Two gears of a micro servo spin one above the other on a fixed axle, at 9,750 and 740 rpm, both with greased 1.0 mm bores. Measured from the top of the aluminium deck that holds the axle, the lower gear must run at a height of 0.2 mm. The deck is 1.1 mm thick there and has a reamed 2.0 mm hole.

The axle's far end enters a 1.0 mm bush bore that spans 5.35 to 6.85 mm; the cover that carries the bush is lowered on last. At stall the gears push sideways with 92 N, centred at 4.15 mm. The shop can grind outside diameters this small. Make 10,000 a year.

Supported at both ends, the stem sees 92 N × 3.95 × 1.2 / 5.15 = 85 N mm at the load, or about 880 MPa in a 1 mm pin. That and the running gears call for hardened bearing steel, 100Cr6, turned with stock and then ground.

The stem is 0.992 mm, which gives the greased bores 0.008 mm of play. The foot is thicker, 2.015 mm, for a press fit 1 mm long that ends within the deck.

Between them a 2.8 mm flange, 0.2 mm thick, sets the pressing depth. Its top is the lower gear's thrust pad and keeps that gear off the aluminium. Stem, thrust face and foot are ground in one holding, so they run true.

The tip ends 0.1 mm short of the bush's end, with a 0.15 mm chamfer to find the bore as the cover comes down.

CAD program (CadQuery, mm):

```python
"""Gear pin."""

import cadquery as cq

CUP_H = 8.1
MIDDLE_H = 11.3
SPIGOT_H = 0.5
FINE_LEAD_IN = 0.15
END_FLOAT = 0.1
BORE_PLAY = 0.008
PRESS = 0.015
TOOTH_CHAMFER = 0.1
PIN_BORE, PIN_SEAT_D, PIN_FOOT_L = 1, 2, 1
PAD_D, PAD_H = 2.8, 0.2  # its flange, the first gear's thrust pad
BUSH_L, BUSH_PROUD = 1.5, 0.1
GEAR_ROOM_H = 5.95
LOW_SEAM = CUP_H
HIGH_SEAM = LOW_SEAM + MIDDLE_H
DECK_Z = HIGH_SEAM + SPIGOT_H
CEILING_Z = HIGH_SEAM + GEAR_ROOM_H
BUSH_Z = CEILING_Z - BUSH_PROUD
PIN_L = BUSH_Z + BUSH_L - END_FLOAT - DECK_Z
PIN_D = PIN_BORE - BORE_PLAY

r, foot, pad, c = PIN_D / 2, (PIN_SEAT_D + PRESS) / 2, PAD_D / 2, TOOTH_CHAMFER
result = (
    cq.Workplane("XZ")
    .polyline([(0, -PIN_FOOT_L), (foot - c, -PIN_FOOT_L), (foot, c - PIN_FOOT_L), (foot, 0), (pad, 0), (pad, PAD_H),
               (r, PAD_H), (r, PIN_L - FINE_LEAD_IN), (r - FINE_LEAD_IN, PIN_L), (0, PIN_L)])
    .close()
    .revolve(360, (0, 0, 0), (0, 1, 0))
)
```
